A delivery robot's drive wheel and rear castor share a rocking arm, and this part hangs that arm's pivot under the steel chassis. The pivot is a level 12 mm pin, 38 mm below the chassis plate's underside. On it turns a tube that is 47 mm long over its bush flanges, with the 24 mm thick arm around it; the arm's top is 24 mm above the pin, and it swings 4 degrees each way. A steel cross member also hangs under the plate, its face 20 mm behind the pin's axis. Over a sill, with the goods piled at the rear, the pivot takes 1,700 N upward and 62 N m of sideways tilt. It works indoors, and we need 600 a year.

The pin must be held on both sides of the arm, because the tilt would bend a pin held at one end. A U of 40 × 5 mm flat S235 bar does this in one piece with two bends, and it welds well to the chassis.

The gap is 47.5 mm, which leaves the 47 mm tube half a millimetre of play. The bridge's underside is 33 mm above the pin, so the level arm passes 9 mm below it. The 40 mm width brings the rear edge to the cross member, where it is welded as well as to the plate.

The legs' middles are 52.5 mm apart, so the worse leg takes 1,700 / 2 + 62,000 / 52.5 = 2,030 N. On 12 × 5 mm of eye that is 34 MPa. The legs run 18 mm below the pin's axis, which leaves 12 mm of steel under the hole.

Welding pulls the legs, so both 12 mm eyes are reamed in line afterwards. Powder coat follows, with the eyes masked.

The model, in build123d:

```python
"""Pivot fork."""

import math
from build123d import *

def sin(angle): return math.sin(math.radians(angle))


def tan(angle): return math.tan(math.radians(angle))


REAR = (1, 0, 0)
LEFT = (0, -1, 0)
WHEEL_D = 200
AXLE_Z = WHEEL_D / 2
CASTOR_H = 128
PAD_T = 10
PIVOT_Z = AXLE_Z
PIN_D = 12
FORK_T = 5
FORK_GAP = 47.5
FORK_W = 40
FORK_EYE = 36
CHASSIS_Z = CASTOR_H + PAD_T


def shifted(points, by, closed=True):
    """The corners of a line that runs 'by' to the left of the given one, and how it turns at each."""
    spots, out = [Vector(*p[:2]) for p in points], []
    for k, p in enumerate(spots):
        a, b = (p - spots[k - 1]).normalized(), (spots[(k + 1) % len(spots)] - p).normalized()
        a, b = (b if k == 0 and not closed else a), (a if k == len(spots) - 1 and not closed else b)
        left = Vector(-a.Y - b.Y, a.X + b.X) / (1 + a.dot(b))
        out.append((*tuple(p + left * by)[:2], math.copysign(1, a.cross(b).Z)))
    return out


def outline(points, inset=0):
    """A closed sketch through corners (x, y) or (x, y, radius), drawn in by inset."""
    if sum(p[0] * q[1] - q[0] * p[1] for p, q in zip(points, points[1:] + points[:1])) < 0:
        points = points[::-1]
    corners, spans = shifted(points, inset), []
    spots = [Vector(x, y) for x, y, _ in corners]
    for k, p in enumerate(spots):
        a, b = (spots[k - 1] - p).normalized(), (spots[(k + 1) % len(spots)] - p).normalized()
        r, half = points[k][2] - inset * corners[k][2] if len(points[k]) > 2 else 0, a.get_angle(b) / 2
        spans.append((p + a * r / tan(half), p + (a + b).normalized() * (r / sin(half) - r), p + b * r / tan(half)) if r > 0 else (p, None, p))
    with BuildSketch() as sketch:
        with BuildLine():
            for (first, middle, last), following in zip(spans, spans[1:] + spans[:1]):
                if middle is not None:
                    ThreePointArc(first, middle, last)
                if (following[0] - last).length > 1e-6:
                    Line(last, following[0])
        make_face()
    return sketch.sketch


def folded(points, t, r):
    """The section of bent sheet: one face runs through the points, the metal lies to their left, r is the inner radius."""
    other, ends = shifted(points, t, closed=False), (0, len(points) - 1)
    near = [p if k in ends else (*p, r + t * (other[k][2] > 0)) for k, p in enumerate(points)]
    far = [p[:2] if k in ends else (*p[:2], r + t * (p[2] < 0)) for k, p in enumerate(other)]
    return outline(near + far[::-1])


def pegs(d, z0, z1, spots=((0, 0),), mode=Mode.ADD, on=Plane.XY):
    with Locations(*[on.location * Pos(x, y, (z0 + z1) / 2) for x, y in spots]):
        Cylinder(d / 2, abs(z1 - z0), mode=mode)


def holes(d, z0, z1, spots=((0, 0),), on=Plane.XY):
    pegs(d, z0, z1, spots, Mode.SUBTRACT, on)


ACROSS = Plane((0, 0, 0), x_dir=REAR, z_dir=LEFT)  # sketch x, z; its depth runs to -y

half, top = FORK_GAP / 2 + FORK_T, CHASSIS_Z - PIVOT_Z
with BuildPart() as fork:
    extrude(Plane.YZ * folded([(half, -FORK_EYE / 2), (half, top), (-half, top), (-half, -FORK_EYE / 2)], FORK_T, FORK_T), amount=FORK_W / 2, both=True)
    holes(PIN_D, -half, half, on=ACROSS)

result = fork.part
```
